- A round ear for each side of a toy robot's helmet, for looks only.
- The helmet is two shells that meet on a plane through the ear's axis. Together they leave a round opening 23.0 mm across.
- Measured from the helmet's middle plane along the ear's axis: a stop rib in the rear shell, behind the ear's rear edge only, ends at 20.7 mm, the wall's inner side begins at about 22 mm at the bottom of the opening and about 24 mm at its top, and the outside bulges to about 27 mm.
- The ear must stand visibly proud of the helmet, and it is laid in before the shells close.
- A child will pick at it. It must not come off, and it may strike the floor when a 250 g toy falls 0.8 m.
- 200,000 a year, two for each toy.

The helmet closes round the ear, so the ear cannot be pulled out, but it needs cement to sit still. A flange 24.4 mm across and 1.1 mm thick lies behind the 23.0 mm opening, with the stop rib behind its rear edge; pulling on the disc only presses the flange against the wall. The body is 22.8 mm across, 0.1 mm clear all round. Solvent cement in this gap fixes it to the front shell, also ABS, and to that shell only, so that the helmet still opens. Left loose, the disc would turn and rock, as the wall stands about 2 mm off the flange at the top, and its front half would have nothing behind it when a child pushes. Whether the joint stands the 0.8 m fall on the ear is still to be tried.

It stands 8.9 mm tall from the back of the flange, so its tip is about 2.7 mm proud of the helmet. A bevel runs from the side to the face, and nothing sharp meets the floor first. A solid disc this thick would sink on its face, so it is hollow from behind with walls of 1.2 to 2 mm.

The face has a shallow dish with a button and two curved grooves 0.5 mm deep. The piece is round apart from the grooves, and these repeat after half a turn, so one moulding fits both sides. Dark ABS needs no paint. The gate sits on the flange, out of sight.

CAD program (CadQuery, mm):

```python
"""Ear disc. Z runs outward along its axis from the back of the flange, which lies 20.8 from the helmet's middle plane; X lies fore and aft."""

import math

import cadquery as cq

EAR_D = 22.8
EAR_FLANGE_D = 24.4
EAR_FLANGE_X = 20.8
EAR_FACE_X = 28.6
EAR_TIP_X = 29.7

r, face, tip = EAR_D / 2, EAR_FACE_X - EAR_FLANGE_X, EAR_TIP_X - EAR_FLANGE_X

# a bevelled rim, a ring and a dish with a button
ear = (
    cq.Workplane("XZ")
    .polyline([
        (0, tip - 2.6), (5, tip - 2), (7.6, tip - 2), (r - 1.6, face - 2.6), (r - 1.4, 0),
        (EAR_FLANGE_D / 2, 0), (EAR_FLANGE_D / 2, 1.1), (r, 1.1), (r - 0.1, face - 1.7),
        (9.1, face), (8.4, face), (7.9, tip - 0.1), (7.5, tip), (5.4, tip),
    ])
    .threePointArc((3.2, tip - 0.8), (1, tip - 1.2))
    .lineTo(0.7, tip - 0.7)
    .lineTo(0, tip - 0.7)
    .close()
    .revolve(360, (0, 0), (0, 1))
)

# a curved groove before and behind the dish
mid_r, half_w = 6.4, 1.1 / 2
inner, outer = mid_r - half_w, mid_r + half_w
c, s = math.cos(math.radians(35)), math.sin(math.radians(35))
cap_x, cap_y = mid_r * c - half_w * s, mid_r * s + half_w * c
groove = (
    cq.Workplane("XY", origin=(0, 0, tip - 0.5))
    .moveTo(outer * c, -outer * s)
    .threePointArc((outer, 0), (outer * c, outer * s))
    .threePointArc((cap_x, cap_y), (inner * c, inner * s))
    .threePointArc((inner, 0), (inner * c, -inner * s))
    .threePointArc((cap_x, -cap_y), (outer * c, -outer * s))
    .close()
    .extrude(2)
)
ear = ear.cut(groove).cut(groove.rotate((0, 0, 0), (0, 0, 1), 180))

result = ear
```
